- Piston of an air cylinder with a 50 mm anodised bore and 25 mm stroke, at up to 1.0 MPa.
- Rod: a 14.04 mm spigot with a 19.92 mm shoulder against the front. Its hollow end is spun over at the rear and must not stand out. It pulls with up to 4.7 kN.
- Bumpers: one on each face, 42 mm outside and 4 mm high, their outer faces 18.5 mm apart. Each has a 28 mm bore with a lip of 26 mm bore, 0.7 mm thick, at its seat. They go on by hand and take 6.7 kN.
- Bumpers squeeze by 1.4 mm; metal must not reach the cylinder's covers.
- It carries a two-way seal for a 42 mm groove, 2.6 mm wide, and a split magnet ring of 49 x 41 x 3 mm.
- 5,000 a year.

Bumper faces 18.5 mm apart leave 10.5 mm for the piston between its seats. Two grooves fit in that, both 3.15 mm wide: the magnet's with a 41 mm root toward the rear, the seal's with a 42 mm root in front of it.

I turn it from 6061-T6, with bore, lands and grooves in one chucking so that the seal runs true to the rod. The outside is 49.8 mm, 0.1 mm clear of the bore all round.

A hub 1.5 mm high on each face holds the bumper: its 27.2 mm rim overhangs a 26 mm neck, and the bumper's lip snaps into it. The bumper then stands 2.5 mm proud, so 1.1 mm is left when it is squeezed by 1.4.

The 14 mm bore is 0.04 mm under the spigot, which makes the joint airtight. At the rear it opens to 18 mm in a countersink 2 mm deep, and the spun end fills that without standing out.

The part in build123d (millimetres):

```python
"""Piston. Rear hub's face on z = 0."""

from build123d import *

BORE = 50
EDGE = 0.4  # broken edges
PISTON_D, PISTON_T = 49.8, 10.5  # its rear land centres it in the bore before the seal arrives
HUB_D, HUB_LIP_D, HUB_H, HUB_NECK = 26, 27.2, 1.5, 0.8  # the bumpers snap over these
MAGNET_ID = 41
MAGNET_GROOVE_W = 3.15
MAGNET_Z = 2.8
PISTON_SEAL_ID, PISTON_SEAL_GROOVE_W, PISTON_SEAL_Z = 42, 3.15, 7.35
PISTON_BORE, RIVET_FLARE = 14, 2
PISTON_L = PISTON_T + 2 * HUB_H
BUMPER_ID = 28


def half_section(*points):
    """A face of (radius, z) corners, to revolve about z."""
    with BuildSketch(Plane.XZ) as profile:
        Polygon(*points, align=None)
    return profile.sketch


def ring_room(inner_d, outer_d, z, width):
    """The section of a plain ring or groove."""
    return half_section((inner_d / 2, z), (outer_d / 2, z), (outer_d / 2, z + width), (inner_d / 2, z + width))


r, bore, lip, top = PISTON_D / 2, PISTON_BORE / 2, HUB_LIP_D / 2, HUB_H + PISTON_T
with BuildPart() as piston:
    revolve(half_section(
        (bore + RIVET_FLARE, 0), (lip - EDGE, 0), (lip, EDGE), (lip, HUB_H), (r - EDGE, HUB_H), (r, HUB_H + EDGE),
        (r, top - EDGE), (r - EDGE, top), (lip, top),
        (lip, PISTON_L - EDGE), (lip - EDGE, PISTON_L), (bore + EDGE, PISTON_L), (bore, PISTON_L - EDGE), (bore, RIVET_FLARE)), Axis.Z)
    revolve(ring_room(MAGNET_ID, BORE, MAGNET_Z, MAGNET_GROOVE_W), Axis.Z, mode=Mode.SUBTRACT)
    revolve(ring_room(PISTON_SEAL_ID, BORE, PISTON_SEAL_Z, PISTON_SEAL_GROOVE_W), Axis.Z, mode=Mode.SUBTRACT)
    for z in (HUB_H - HUB_NECK, top):
        revolve(ring_room(HUB_D, BUMPER_ID, z, HUB_NECK), Axis.Z, mode=Mode.SUBTRACT)

result = piston.part
```
